In a farm jack, this lower of two runners is the lever's foothold on the bar. From the point where its climbing pin crosses the axis of the 51 × 22 mm bar, x points to the load, z up and y to the rear. The bar is an I-section: a 10 mm web joins two flanges, which begin 17 mm to each side of its axis. A link, 24 mm wide over its cheeks, pushes down with 26 kN on an 11.8 mm pin at x −55, z 1. The 13.7 mm climbing pin runs along y; its 5 × 50 mm cross pin rests at y 28.5 with a spring behind it. Beyond x 27 the upper runner's leg leaves room only to x 36.5 and 21 mm to each side. Two cam blades, 13 to 16 mm either side of centre and between y 20 and 27, slide past and must be kept from swinging rearward. The jack is used in mud and rain, and 20,000 are built a year.

The link pushes 55 mm to one side of the bar, so the runner wants to tip with 26 × 55 = 1.43 kN·m. The way resists this over its height. A horn on the link's side takes the lower bearing down to about z −37, which gives 52 mm and about 28 kN at each end. Stopping at the sleeve's lower edge, z −29, would make it 32 kN. The corners of the way still yield a little at full load.

Ductile iron, sand cast with one core, suits the shape. Two ears, 25.4 mm apart, take the link between them. The pin's bracket is 35 mm deep with about 7.5 mm of iron over the bore, because this pin takes the link's whole thrust. An arch behind guides the pin's tail. The bracket's legs stay 2 mm below the cross pin, which keeps the climbing pin from turning over. Below, a T-shaped keeper holds both cam blades.

The pin boss is a heavy spot, so it is chilled in the mould. The way is broached to 0.7 mm of play a side, and the bores are drilled.

CAD program (FreeCAD, mm):

```python
"""Small runner."""

import FreeCAD as App
import Part
from FreeCAD import Vector
from math import copysign, radians, sin, tan

LINK_GAUGE = (4, 6)
DRAFT = 1.5
RIM_R = 1.5
ROOT_R = 2
PLAY = 0.7
BAR_W = 51
BAR_T = 22
WEB = 10
WALL_X, WAY_X, WAY_Y = -35, BAR_W / 2 + PLAY, BAR_T / 2 + PLAY
CORE_X, CORE_Y, WAY_LAND = WAY_X - 1, WAY_Y - 1, 15.5  # the cored way is broached where the bar's flanges run
PIN_BORE, BOSS_R, BOSS_IN, BOSS_OUT = 14, 12.5, 6.5, 28.5
ARCH_X, ARCH_Y = 18, 58.5
BRACKET_X, BRACKET_Y, BRACKET_LEG_TOP = 24.5, 65.5, -4.5
SMALL_FACE, SMALL_TOP, SMALL_BOTTOM, SMALL_END, HORN_Z = 20, 15, -29, 34.5, -39.5
EAR, EAR_R = (-55, 1), 13
SMALL_SLEEVE = [(SMALL_END, SMALL_TOP, 3), (EAR[0] - EAR_R, SMALL_TOP, EAR_R), (EAR[0] - EAR_R, -7.5, EAR_R), (WALL_X, -22, 14),
                (WALL_X, HORN_Z, 3), (-28, HORN_Z, 2.5), (-25, -35, 3), (-10, SMALL_BOTTOM, 40), (SMALL_END, SMALL_BOTTOM, 4)]
SMALL_WINDOW = (-18.5, 18.5, -20, 5.5, 5)
SMALL_BRACKET = (-20, SMALL_TOP)  # deep, as this pin takes the link's whole thrust and its tail bears down on the arch
KEEPER_Y, KEEPER_Z = (27.7, 33), (-37, -31)
LINK_IN = 8
SHEAR_HOLE = 12

EAR_IN = LINK_IN + LINK_GAUGE[0] + PLAY


def side(y):
    """The plane at y, drawn on in x and z; it faces -y."""
    return App.Placement(Vector(0, y, 0), App.Rotation(Vector(1, 0, 0), 90))


def outline(plane, corners, inset=0):
    """A closed wire on a plane, through counterclockwise corners of (x, y) or (x, y, radius), drawn in by inset."""
    normal = plane.Rotation.multVec(Vector(0, 0, 1))
    points = [plane.multVec(Vector(c[0], c[1], 0)) for c in corners]
    bends = []
    for i, corner in enumerate(points):
        r = sum(corners[i][2:])
        back = (points[i - 1] - corner).normalize()
        ahead = (points[(i + 1) % len(points)] - corner).normalize()
        half = back.getAngle(ahead) / 2
        inward = (back + ahead).normalize()
        if inset:
            shift = copysign(inset, normal.dot(ahead.cross(back)))  # an inner corner's radius grows
            corner = corner + inward * (shift / sin(half))
            r -= shift
        if r:
            start = corner + back * (r / tan(half))
            middle = corner + inward * (r / sin(half) - r)
            end = corner + ahead * (r / tan(half))
            bends.append((start, middle, end))
        else:
            bends.append((corner,))
    edges = []
    for i, bend in enumerate(bends):
        edges.append(Part.LineSegment(bends[i - 1][-1], bend[0]).toShape())
        if len(bend) == 3:
            edges.append(Part.Arc(*bend).toShape())
    return Part.Wire(edges)


def patch(x0, x1, z0, z1, radius=0):
    return [(x0, z0, radius), (x1, z0, radius), (x1, z1, radius), (x0, z1, radius)]


def drafted(corners, y0, y1, rim=RIM_R, angle=DRAFT):
    """A cast or forged feature: a shape in x and z that rises from y0 to y1, with draft and a round rim."""
    inset = abs(y1 - y0) * tan(radians(angle))
    feature = Part.makeLoft([outline(side(y0), corners), outline(side(y1), corners, inset)], True, True)
    if rim:
        edges = [e for e in feature.Edges if all(abs(v.Y - y1) < 1e-5 for v in e.Vertexes)]
        feature = feature.makeFillet(rim, edges)
    return feature


def upright(corners, z0, z1):
    """A section in x and y that runs from z0 to z1."""
    plane = App.Placement(Vector(0, 0, z0), App.Rotation())
    return Part.Face(outline(plane, corners)).extrude(Vector(0, 0, z1 - z0))


def broached_way():
    flange = upright(patch(WAY_LAND, WAY_X, -WAY_Y, WAY_Y, ROOT_R), HORN_Z, SMALL_TOP)
    flanges = flange.fuse(flange.mirror(Vector(0, 0, 0), Vector(1, 0, 0)))
    return flanges.fuse(upright(patch(-BAR_W / 2, BAR_W / 2, -WEB / 2, WEB / 2), HORN_Z, SMALL_TOP)).removeSplitter()


def pin_bracket(low, top):
    # Boss and arch guide a climbing pin. Its cross pin lies 2 clear over both legs, which keeps the bevelled side of the pin's tip on top
    high, crown = BRACKET_LEG_TOP, top - 0.5
    right = [(BRACKET_X, low, 3), (BRACKET_X, high, 3), (BOSS_R, high, RIM_R), (BOSS_R, crown, 10)]
    bracket = (
        drafted(patch(-BRACKET_X - 3, BRACKET_X + 3, low - 3, crown + 3, 3), CORE_Y, SMALL_FACE, 0)  # the wall that it stands on
        .fuse(drafted(right + [(-x, z, r) for x, z, r in right[::-1]], SMALL_FACE, BRACKET_Y, 0))
        .fuse(drafted(patch(-BOSS_R, BOSS_R, low, crown, 10), CORE_Y, BOSS_IN))
        .removeSplitter()
    )
    roots = [e for wall in bracket.Faces for root in wall.Wires if not root.isSame(wall.OuterWire) for e in root.Edges]
    bracket = bracket.makeFillet(ROOT_R, roots)
    bevel = Part.makeBox(200, 200, 50, Vector(-100, -100, 0))
    bevel.Placement = App.Placement(Vector(0, 0, top), App.Rotation(Vector(1, 0, 0), -DRAFT))

    # round shoulders, and the opening, with a way for the cam bar on each side of the boss
    shoulders = upright(patch(-BAR_W, BAR_W, BOSS_OUT, BRACKET_Y + 1), -BRACKET_X, BRACKET_X).cut(
        upright(patch(-BRACKET_X, BRACKET_X, 0, BRACKET_Y, 14), -BRACKET_X, BRACKET_X)
    )
    half = [(BOSS_R, BOSS_OUT, 0), (BOSS_R, SMALL_FACE, 0), (ARCH_X, SMALL_FACE, 0), (ARCH_X, ARCH_Y, 5)]
    opening = upright(half + [(-x, y, r) for x, y, r in half[::-1]], -BRACKET_X, BRACKET_X)
    return bracket.cut(bevel).cut(shoulders).cut(opening).removeSplitter()


def small_runner_casting():
    runner = drafted(SMALL_SLEEVE, 0, -SMALL_FACE)
    runner = runner.fuse(runner.mirror(Vector(0, 0, 0), Vector(0, 1, 0))).removeSplitter()
    for way in (patch(-CORE_X, CORE_X, -CORE_Y, CORE_Y, ROOT_R),
                patch(2 * EAR[0], WALL_X + 0.5, -EAR_IN, EAR_IN, ROOT_R)):  # for the bar and for the link
        runner = runner.cut(upright(way, HORN_Z, SMALL_TOP))
    return (
        runner.cut(drafted(patch(*SMALL_WINDOW), -SMALL_FACE, 0, 0))
        .fuse(pin_bracket(*SMALL_BRACKET))
        .removeSplitter()
        # A T-shaped keeper holds both tails of the cam bar down through all its travel
        .fuse(drafted(patch(WALL_X + 3, ARCH_X, KEEPER_Z[0], SMALL_BOTTOM + 5, 3), CORE_Y, SMALL_FACE, 0))
        .removeSplitter()
        .fuse(drafted(patch(-BOSS_R, BOSS_R, *KEEPER_Z, 2.5), SMALL_FACE, KEEPER_Y[0], 0))
        .fuse(drafted(patch(-ARCH_X, ARCH_X, *KEEPER_Z, 2.5), *KEEPER_Y))
        .removeSplitter()
    )


result = (
    small_runner_casting()
    .cut(broached_way())
    .cut(Part.makeCylinder(SHEAR_HOLE / 2, 2 * BRACKET_Y, Vector(EAR[0], -BRACKET_Y, EAR[1]), Vector(0, 1, 0)))
    .cut(Part.makeCylinder(PIN_BORE / 2, BRACKET_Y, Vector(0, 0, 0), Vector(0, 1, 0)))
    .removeSplitter()
)
Part.show(result)
```
